A multicopter's hub plate, 1.52 mm aluminium sheet, is bolted to straight hollow spars 18.7 mm wide and 33 mm high. Arm tubes 34.9 mm high slide over the spar ends with 0.3 mm of play, and the plate overlaps their first centimetre or two. This part lies between spar and plate, so that the tubes clear the plate, and it stops each tube 184 mm from the hub's centre, where its bolt holes line up. Along the spar, M5 bolts pass at ±72 mm and M4 bolts at ±45 and ±120 mm; their full clamping force goes through the part. Four hundred a year are wanted, as light as possible.

A tube stands (34.9 − 33) / 2 = about 1 mm proud of its spar, and the play can add 0.16 mm. A shim of 1.52 mm leaves roughly 0.4 mm of clearance at worst, and it can be cut from the same gauge as the hub plate. It is laser-cut in 6061-T6 and anodised.

It is 368 mm long, so both ends act as stops for the tubes at 184 mm. At 16 mm wide it stays inside the spar's edges.

Clamping force passes only near the bolts. Full pads therefore remain round the six holes, and seven slots between and beyond them take out the rest, leaving 3 mm rails that keep the pads in position as one piece. The last slots stop 8 mm short of the ends, so the tube meets a closed edge.

The model, in build123d:

```python
"""Spar shim."""

from build123d import *

BOTH = (-1, 1)
CLEAR = {3: 3.4, 4: 4.5, 5: 5.3}  # clearance holes
TUBE_Y = 72  # along the spar, from its middle to each M5 bolt
ROOT_R = 184
SHIM_T, SHIM_W, SHIM_RAIL = 1.52, 16, 3
SPAR_BOLT, BOX_BOLT = 120, 45  # along the spar, from its middle to the M4 bolts

stations = sorted(s * r for s in BOTH for r in (BOX_BOLT, TUBE_Y, SPAR_BOLT, ROOT_R))
with BuildPart() as shim:
    with BuildSketch():
        RectangleRounded(2 * ROOT_R, SHIM_W, 2)
        with Locations(*[(s * TUBE_Y, 0) for s in BOTH]):
            Circle(CLEAR[5] / 2, mode=Mode.SUBTRACT)
        with Locations(*[(s * r, 0) for s in BOTH for r in (BOX_BOLT, SPAR_BOLT)]):
            Circle(CLEAR[4] / 2, mode=Mode.SUBTRACT)
        for start, end in zip(stations, stations[1:]):
            with Locations(((start + end) / 2, 0)):
                SlotOverall(end - start - SHIM_W, SHIM_W - 2 * SHIM_RAIL, mode=Mode.SUBTRACT)
    extrude(amount=SHIM_T)

result = shim.part
```
